Needed: 2,000 a year of a shield that keeps a gloved hand off the hot steel cup of a furnace lid and lets air pass between them. The cup is 122 mm across and 38 high; heights are from its lower rim, angles from the front. Ceramic spacers, 12 mm long and 12 mm across at their outer ends, stand on it at 0°, height 18, and at ±148°, heights 9 and 27, each with a 3.5 mm screw through it into the cup. The furnace runs on 220 V; the cup has its own earth lead, and the shield must be earthed through these screws. At the back, a fixed hinge post 46 mm wide rises past the lower rim, its front edges 78 mm from the axis, and the lid's bracket passes there too. The user lifts the lid by this shield, and a knock can put 30 N on its edge.

The shield is an open hoop, so a strip can be punched flat, rolled and powder coated. DC01 rolls easily. The spacers insulate, so a circle 8 mm across is masked round each screw hole on the outside before coating: the 6.6 mm screw heads then sit on bare steel and earth the shield to the cup.

Its inside radius is 73.2 mm, so it bears on the rims of the flat spacer ends, √(73² + 6²) from the axis. That leaves an air gap of 12 mm. The height of 36 mm covers nearly the whole cup.

The hoop spans 312°. The opening at the back is nearly 60 mm wide and clears the post by nearly 7 mm at each side.

Two rows of twelve slots, 15 × 4 mm, let air through and keep fingers out. They lie 24° apart, and none falls on a screw. The screw holes are 4 mm.

Between the front screw and the rear pairs the strip is unsupported for 148°, and it serves as the handle. So it is 1.5 mm thick, 3.4 times as stiff as 1 mm.

The part in build123d (millimetres):

```python
"""Lid band."""

from math import hypot
from build123d import *

ST35_CLEAR = 4
SPACER_L = 12
SPACER_TIP = 12
SLOT_L = 15
SLOT_W = 4
CUP_R = 61
BAND_T, BAND_H, BAND_ARC, BAND_LEVELS = 1.5, 36, 312, (9, 27)
BAND_R = hypot(CUP_R + SPACER_L, SPACER_TIP / 2)
BAND_SLOTS = [(a, z) for a in range(-132, 133, 24) for z in BAND_LEVELS]
BAND_SCREWS = [(0, BAND_H / 2)] + [(a, z) for a in (-148, 148) for z in BAND_LEVELS]


def radial(angle, r, z):
    """A place on a round wall, its z pointing outward."""
    return Rot(0, 0, angle) * Pos(0, -r, z) * Rot(90, 0, 0)


r = BAND_R
t = BAND_T
h = BAND_H
arc = BAND_ARC
slots = BAND_SLOTS
holes = [(a, z, ST35_CLEAR) for a, z in BAND_SCREWS]

with BuildPart() as slot:
    with BuildSketch():
        SlotOverall(SLOT_L, SLOT_W)
    extrude(amount=2 * t, both=True)
with BuildPart() as strip:
    with BuildSketch(Plane.XZ.rotated((0, 0, -90 - arc / 2))):
        with Locations((r, 0)):
            Rectangle(t, h, align=Align.MIN)
    revolve(axis=Axis.Z, revolution_arc=arc)
    if slots:
        with Locations(*[radial(a, r, z) for a, z in slots]):
            add(slot.part, mode=Mode.SUBTRACT)
    for a, z, d in holes:
        with Locations(radial(a, r, z)):
            Cylinder(d / 2, 4 * t, mode=Mode.SUBTRACT)

result = strip.part
```
